This part turns a motor's rotation into the 10.5 mm stroke of a tuning capacitor. Datum z = 0 is the motor-side face of its bearing; z runs towards the motor.

- Bearing: 10 mm bore, from z = −12 to 0. Its inner ring is 15.1 mm outside.
- Bronze nut: M8 x 1, with 24.5 mm of thread. It moves between z = −52.5 to −28 and z = −42 to −17.5, and at least 20 mm of its thread must stay engaged.
- Coupling: 6.35 mm bore, flats 5.5 mm apart, gripping the last 10 mm up to z = 20.5.
- Steady pull to −z: up to 554 N, at up to 600 rpm.
- At the end stops the motor gives 1.2 N m, and the thread then loads the part with 2,050 N, to −z at one stop and to +z at the other.
- Greased, indoors. 2,000 needed yearly.

The steady pull is always to −z, so a solid shoulder takes it: 13 mm across, resting on the bearing's inner ring only. The push to +z comes at one stop alone, and a circlip in a groove behind the bearing is enough for that.

The journal is 10.01 mm, a light press in the bearing. The thread runs for 36 mm. Its 0.8 mm end chamfer lies inside the nut at one end of the travel, where 23.7 mm stays engaged. Between thread and journal a relief, 6.4 mm across and 2 mm wide, lets the tool run out. It is the weakest section: 2,050 N over 32 mm² is 64 MPa, with 23 MPa of shear from 1.2 N m. Hardened 17-4PH carries that easily.

It is turned from bar, then the two flats are milled on the 6.34 mm shaft end. A 2 µm hard carbon coat lets the thread run on bronze with little wear.

The part in build123d (millimetres):

```python
"""Lead screw. Hangs on the bearing by its shoulder; the circlip is loaded only at the full-capacitance stop.

Here z = 0 is the free end of the thread; the brief's datum, where the shoulder meets the bearing, is at z = 52.5.
"""

from build123d import *

EDGE = 0.3  # broken edges and lead-ins
CERAMIC_L = 46
COLLAR_H = 16.5
RING_H = 12.5
NECK_L = 35.5
HEAD_H = 14
HEAD_RECESS = 11
STROKE = 10.5
SLEEVE_FLANGE_T = 2
NUT_L = 26
NUT_FLANGE_T = 3
LEAD_M = 8
RELIEF_D = 6.4
RELIEF_W = 2
SHOULDER_D = 13
SHOULDER_L = 5.5
COUPLING_BORE, SHAFT_L, SHAFT_AF, FLAT_L = 6.35, 15, 5.5, 10  # 1/4 inch double-flat end for the motor coupling
SHAFT_D = COUPLING_BORE - 0.01  # ISO 286 g6
BEARING_BORE = 10
BEARING_W = 12
JOURNAL_D = BEARING_BORE + 0.01
JOURNAL_L = 14.5
SHAFT_GROOVE_D = 9.6
SHAFT_CLIP_T = 1
CLIP_PLAY = 0.1
CAP_LEDGE = 4
FLOOR_Z = HEAD_H - HEAD_RECESS
S_CERAMIC = RING_H + COLLAR_H
S_COLLAR = S_CERAMIC + CERAMIC_L
S_HEAD = S_COLLAR + COLLAR_H + NECK_L
S_CAP = S_HEAD + FLOOR_Z
S_SCREW = S_CAP + SLEEVE_FLANGE_T + NUT_FLANGE_T - NUT_L
CAP_CEILING = SLEEVE_FLANGE_T + NUT_FLANGE_T + STROKE
CAP_SEAT = CAP_CEILING + CAP_LEDGE
S_BEARING = S_CAP + CAP_SEAT
SHOULDER_Z = S_BEARING + BEARING_W - S_SCREW
SCREW_L = SHOULDER_Z + SHOULDER_L + SHAFT_L
THREAD_L = SHOULDER_Z - JOURNAL_L - RELIEF_W


def boss(d, z0, z1, mode=Mode.ADD):
    with Locations((0, 0, (z0 + z1) / 2)):
        Cylinder(d / 2, abs(z1 - z0), mode=mode)


def bore(d, z0, z1):
    boss(d, z0, z1, Mode.SUBTRACT)


def rims(builder, *places):
    """The circular edges at these (diameter, z)."""
    return [e for e in builder.edges().filter_by(GeomType.CIRCLE)
            if any(abs(2 * e.radius - d) + (e.arc_center - Vector(0, 0, z)).length < 1e-3 for d, z in places)]


grooved = True

journal, clip, shaft = SHOULDER_Z - JOURNAL_L, SHOULDER_Z - BEARING_W, SCREW_L - SHAFT_L
with BuildPart() as screw:
    boss(LEAD_M, 0, journal)
    boss(JOURNAL_D, journal, SHOULDER_Z)
    boss(SHOULDER_D, SHOULDER_Z, shaft)
    boss(SHAFT_D, shaft, SCREW_L)
    chamfer(rims(screw, (JOURNAL_D, journal), (SHOULDER_D, shaft), (SHAFT_D, SCREW_L)), EDGE)
    if grooved:
        chamfer(rims(screw, (LEAD_M, 0)), (LEAD_M - RELIEF_D) / 2)
        for d, z0, z1 in ((RELIEF_D, THREAD_L, journal), (SHAFT_GROOVE_D, clip - SHAFT_CLIP_T - CLIP_PLAY, clip)):
            bore(SHOULDER_D, z0, z1)
            boss(d, z0, z1)
    with BuildSketch(Plane.XY.offset(SCREW_L)):
        Circle(SHAFT_D)
        Rectangle(2 * SHAFT_D, SHAFT_AF, mode=Mode.SUBTRACT)
    extrude(amount=-FLAT_L, mode=Mode.SUBTRACT)

result = screw.part
```
